An optical encoder on a motor's rear shield needs one part to hold its lamp and board round the turning disc. Heights are from the shield's face, angles from the lamp.

- Shield: 19 mm register bore, 3 mm deep, with a 0.3 mm chamfer at its mouth; M2.5 threads at radius 21.8, at 60° and 240°.
- Disc: 33.2 mm, from 8.5 to 9.5 high, on a 12 mm hub that starts at 1.5, with a 19 mm flange from 7 up.
- Lamp: 4.7 mm body, 5.4 mm rim, 4.9 mm tall, at radius 14.5; its lens stops 1 mm under the disc. Its two wires run out to the board at radius 20.3.
- Board: 1.6 mm thick, underside at 11.5. Holes for 2.2 mm tapping screws at radius 19.5, at 30°, 150° and 270°. Locating hole 2.05 mm at -20° and a slot at 180°, both at radius 19.
- Up to 100 °C; screws must stay tight.
- Grease mist from the bearing must not reach the disc.
- 20,000 a year.

Lamp, disc and board must stay in line at 100 °C, so I mould the part in PBT with 30% glass, which holds its size when warm.

A short spigot enters the register with 0.1 mm of room all round. Three crush ribs take up that play and centre it. They are thickest at their root, but there the bore's chamfer leaves them free, so they must bite below it. With their centres at 9 mm radius they have 0.06 mm to crush there; at 8.94 mm it would be less than 0.01 mm, and the spigot would stay loose. Their tips reach 9.45 mm and enter the bore freely. The part's throat clears the hub by 0.5 mm, and a wall 10.5 mm high surrounds the disc and ends 1 mm under the board. Both narrow the mist's way to the disc.

Three posts, 11.5 mm high, carry the board. Their screws pass through clearance holes and can't locate it, so two 2 mm pins do. One is at -20°, close to the lamp, where a shift would matter most.

The lamp drops into a well from below. A tunnel in the underside takes its wires out past the wall.

Plastic creeps under a screw head when hot. The two ears are therefore bored 3.94 mm for 4 mm brass sleeves, 3 mm long, which carry the preload straight to the shield.

The part in FreeCAD (millimetres):

```python
"""Encoder carrier. A dust wall round the disc, three posts and two pins for the board, a well for the lamp, and two ears with brass sleeves."""

from math import cos, radians, sin
import FreeCAD as App
import Part
from FreeCAD import Vector

LEAD_IN = 0.3
REGISTER_D = 19
BOARD_T = 1.6
TRACK_R = 14.5
HUB_D = 12
CARRIER_D, CARRIER_T, CARRIER_WALL, CARRIER_WALL_H = 38, 1.8, 1.4, 10.5
POST_R, POST_D, POST_H, POST_ANGLES = 19.5, 5, 11.5, [30, 150, 270]
CARRIER_SCREW_R = 21.8
CARRIER_ANGLES = [120, 300]
EAR_W = 6.6
LIMITER_D = 4
LIMITER_H = 3
LIMITER_FIT = 0.06
PIN_R = 19
PIN_D = 2
PIN_ANGLES = [200, 0]
LAMP_D, LAMP_RIM_D, LAMP_H = 4.7, 5.4, 2.6
LAMP_PAD_PITCH = 2.54


def polar(r, angle, z=0):
    return Vector(r * cos(radians(angle)), r * sin(radians(angle)), z)


def section(*corners):
    """Half a section, as (radius, z), to revolve about z."""
    points = [Vector(x, 0, z) for x, z in corners]
    return Part.Face(Part.makePolygon(points + points[:1]))


def turned_over(angle):
    """The angles above are as seen from the motor's shaft end, with the lamp at 180°. This gives them from the lamp, as seen from the board."""
    return 180 - angle


POSTS = [polar(POST_R, turned_over(a)) for a in POST_ANGLES]
PINS = [polar(PIN_R, turned_over(a)) for a in PIN_ANGLES]
EARS = [polar(CARRIER_SCREW_R, turned_over(a)) for a in CARRIER_ANGLES]
LAMP = Vector(TRACK_R, 0, 0)
CARRIER_BORE, CARRIER_SPIGOT, CARRIER_THROAT = 15, 1.5, HUB_D + 0.8  # the throat and the hub's flange keep grease mist from the disc


def carrier_hollows():
    """What is cored from below: the lamp's well, the tunnel for its wires, and the feet of the posts."""
    tunnel_w = LAMP_PAD_PITCH + 1.2
    hollows = [
        Part.makeCone(LAMP_RIM_D / 2 + 0.15, LAMP_RIM_D / 2 + 0.1, LAMP_H + 0.3, LAMP),
        Part.makeBox(CARRIER_D / 2 - TRACK_R + 1, tunnel_w, CARRIER_T - 0.1, Vector(TRACK_R, -tunnel_w / 2, 0)),
    ]
    for p in POSTS:
        hollows.append(Part.makeCone(1.3, 1.2, POST_H - 7.2, p))
    return hollows


r, register, lean = CARRIER_D / 2, REGISTER_D / 2 - 0.1, 0.12
carrier = section((CARRIER_THROAT / 2, 0), (CARRIER_BORE / 2, 0), (CARRIER_BORE / 2 + lean, -CARRIER_SPIGOT), (register - LEAD_IN, -CARRIER_SPIGOT),
                  (register, LEAD_IN - CARRIER_SPIGOT), (register, 0), (r, 0), (r - lean, CARRIER_WALL_H), (r - CARRIER_WALL + lean, CARRIER_WALL_H),
                  (r - CARRIER_WALL, CARRIER_T), (CARRIER_THROAT / 2 + lean, CARRIER_T)).revolve(Vector(0, 0, 0), Vector(0, 0, 1), 360)
wall_foot = [e for e in carrier.Edges if isinstance(e.Curve, Part.Circle) and abs(e.Curve.Radius - (r - CARRIER_WALL)) < 1e-4]
carrier = carrier.makeFillet(0.6, wall_foot)

added, removed = [], []
# Three crush ribs centre the spigot in the shield's register without play; they bite below its chamfer
rib_h = CARRIER_SPIGOT - LEAD_IN
for a in (60, 180, 300):
    added.append(Part.makeCone(0.45, 0.6, rib_h, polar(REGISTER_D / 2 - 0.5, a, -rib_h)))

for a in CARRIER_ANGLES:
    ear = Part.makeBox(CARRIER_SCREW_R - r + 1, EAR_W - 0.4, CARRIER_T, Vector(r - 1, -(EAR_W - 0.4) / 2, 0))
    added.append(ear.rotated(Vector(0, 0, 0), Vector(0, 0, 1), turned_over(a)))
for p in EARS:
    added.append(Part.makeCone(EAR_W / 2, EAR_W / 2 - lean, LIMITER_H, p))
    removed.append(Part.makeCylinder((LIMITER_D - LIMITER_FIT) / 2, LIMITER_H, p))

pin_h = POST_H + BOARD_T + LEAD_IN
for p in PINS:
    added.append(Part.makeCone(PIN_D / 2 + 0.6, PIN_D / 2 + 0.6 - lean, CARRIER_WALL_H, p))
    pin = Part.makeCylinder(PIN_D / 2, pin_h, p)
    added.append(pin.makeChamfer(LEAD_IN, [e for e in pin.Edges if abs(e.CenterOfMass.z - pin_h) < 1e-4]))

for p in POSTS:
    added.append(Part.makeCone(POST_D / 2, POST_D / 2 - lean, POST_H, p))
    removed.append(Part.makeCone(0.82, 0.92, 6, p + Vector(0, 0, POST_H - 6)))

added.append(Part.makeCone(LAMP_RIM_D / 2 + 1.3, LAMP_RIM_D / 2 + 1.3 - lean, LAMP_H + 4, LAMP))
removed.append(Part.makeCylinder(LAMP_D / 2 + 0.05, LAMP_H + 4, LAMP))
removed += carrier_hollows()

carrier = carrier.multiFuse(added).removeSplitter()
for hollow in removed:
    carrier = carrier.cut(hollow)

result = carrier.removeSplitter()
Part.show(result)
```
